One post carries the height-adjustable work table of a bench-top pouch sealer. Heights are above the deck's top face.

- Guide: a fixed collar with an 18 mm H7 bore, from 60 mm below the deck to 10 mm above it. Below the collar, 30 mm is free.
- Lock: an M6 set screw with a flat end enters the collar from the front at height 5. It must clamp the post, end its travel and, when eased, still keep the table from turning into a hot jaw. The jaw is 3 mm behind the table's rear edge, which reaches 103 mm to each side.
- Table: its underside moves between heights 27 and 39. Two M4 countersunk screws, 7 mm left and right of the axis, reach 6 mm below it.
- Load: 50 N down on any table edge. The front edge is 98 mm from the axis, its corners 142 mm.
- It must slide by hand without jamming, indoors, wiped with alcohol.
- We need 300 a year.

A hand on a front corner tips the post in its collar, so the post should fill the whole guide at every height. At 100 mm long it still does so at the top of its travel. With 69 mm of guide and 0.17 friction, 2 x 0.17 x 142 / 69 = 0.70; below 1 it doesn't jam.

It is turned from free-cutting bar and thinly chrome plated, to slide and to resist alcohol. A centre hole in the lower end lets the tailstock support it.

M4 threads 7 mm off the axis would break the edge of an 18 mm shaft, so the top has a 26 mm head. At 12 mm high it holds 8 mm of thread and stays 5 mm above the collar.

A closed keyway, 18 x 6.2 mm and 2 mm deep, does the set screw's three jobs. Its length gives 18 - 6 = 12 mm of travel, its sides let the table's corner swing only about 1.3 mm, and its floor keeps clamping marks off the sliding surface. There 50 N at a corner gives 50 x 142 / 490 mm³, about 14 MPa.

The model, in FreeCAD:

```python
"""Table post. The origin is under the table."""

import FreeCAD as App
import Part
from FreeCAD import Vector

PITCH = {3: 0.5, 4: 0.7, 5: 0.8, 6: 1, 8: 1.25, 10: 1.5, 12: 1.75}
CORNER, EDGE = 1, 0.5  # chamfers on the shaft's lower end, and on the head's edges
SLIP = 0.05  # comes off a shaft that slides in an H7 bore
FOOT_H = 20
CAB_H = 186
DECK_T = 15
Z_UNDER = FOOT_H + CAB_H
Z_DECK = Z_UNDER + DECK_T
JAW_H = 22
RIB_H = 2
MICA_T = 3
LOWER_PLIES = 5
LOWER_MICA_T = LOWER_PLIES * MICA_T
LOWER_HOLDER_T = 10
Z_LOWER_JAW = Z_DECK + LOWER_HOLDER_T + LOWER_MICA_T
Z_SEAL = Z_LOWER_JAW + JAW_H + RIB_H
CENTRE_D, CENTRE_DEPTH = 3, 2.6  # 60 degree centre hole in the lower end
TABLE_T = 10
TABLE_UP, TABLE_DOWN = 2, 10  # travel
Z_TABLE = Z_SEAL - TABLE_UP
TABLE_SCREW_XS = (-7, 7)
POST_D = 18
POST_L, POST_HEAD, POST_THREAD = 100, (26, 12), 8
COLLAR_H = 10
LOCK_D = 6
Z_LOCK = Z_DECK + COLLAR_H / 2
KEYWAY, KEYWAY_DEPTH = (TABLE_UP + TABLE_DOWN + LOCK_D, LOCK_D + 0.2), 2  # its ends limit the travel
KEYWAY_DOWN = Z_TABLE - TABLE_T - Z_LOCK - (TABLE_DOWN - TABLE_UP) / 2


def disc(d, z0, z1):
    return Part.makeCylinder(d / 2, z1 - z0, Vector(0, 0, z0))


def bore(d, depth):
    return disc(d, -depth, 0)


def counterbore(d, depth, sink_d, sink):
    return bore(d, depth).fuse(bore(sink_d, sink)).removeSplitter()


def tap_drill(d):
    return round(d - PITCH[d], 1)


def pilot_depth(d, depth):
    """A blind hole is drilled three pitches deeper than its thread."""
    return depth + 3 * PITCH[d]


def blind_thread(d, depth):
    return counterbore(tap_drill(d), pilot_depth(d, depth), d, depth)


def circles(shape):
    return [e for e in shape.Edges if isinstance(e.Curve, Part.Circle)]


def bottom_edges(shape):
    return [e for e in circles(shape) if abs(e.CenterOfMass.z - shape.BoundBox.ZMin) < 0.01]


def slot(length, width, y, z):
    """Upright slot face in the plane at y, centred on x = 0 and z."""
    r = width / 2
    z0, z1 = z - length / 2 + r, z + length / 2 - r
    a, b = Vector(-r, y, z0), Vector(-r, y, z1)
    c, d = Vector(r, y, z1), Vector(r, y, z0)
    return Part.Face(Part.Wire([
        Part.LineSegment(a, b).toShape(),
        Part.Arc(b, Vector(0, y, z1 + r), c).toShape(),
        Part.LineSegment(c, d).toShape(),
        Part.Arc(d, Vector(0, y, z0 - r), a).toShape(),
    ]))


head = disc(POST_HEAD[0], -POST_HEAD[1], 0)
head = head.makeChamfer(EDGE, circles(head))
shaft = disc(POST_D - SLIP, -POST_L, 0)
shaft = shaft.makeChamfer(CORNER, bottom_edges(shaft))
post = head.fuse(shaft).removeSplitter()
post = post.cut(Part.makeCone(CENTRE_D / 2, 0, CENTRE_DEPTH, Vector(0, 0, -POST_L)))
for x in TABLE_SCREW_XS:
    post = post.cut(blind_thread(4, POST_THREAD).translated(Vector(x, 0, 0)))
# keyway for the set screw
keyway = slot(*KEYWAY, -POST_D / 2, -KEYWAY_DOWN).extrude(Vector(0, KEYWAY_DEPTH, 0))
post = post.cut(keyway)

result = post.removeSplitter()
Part.show(result)
```
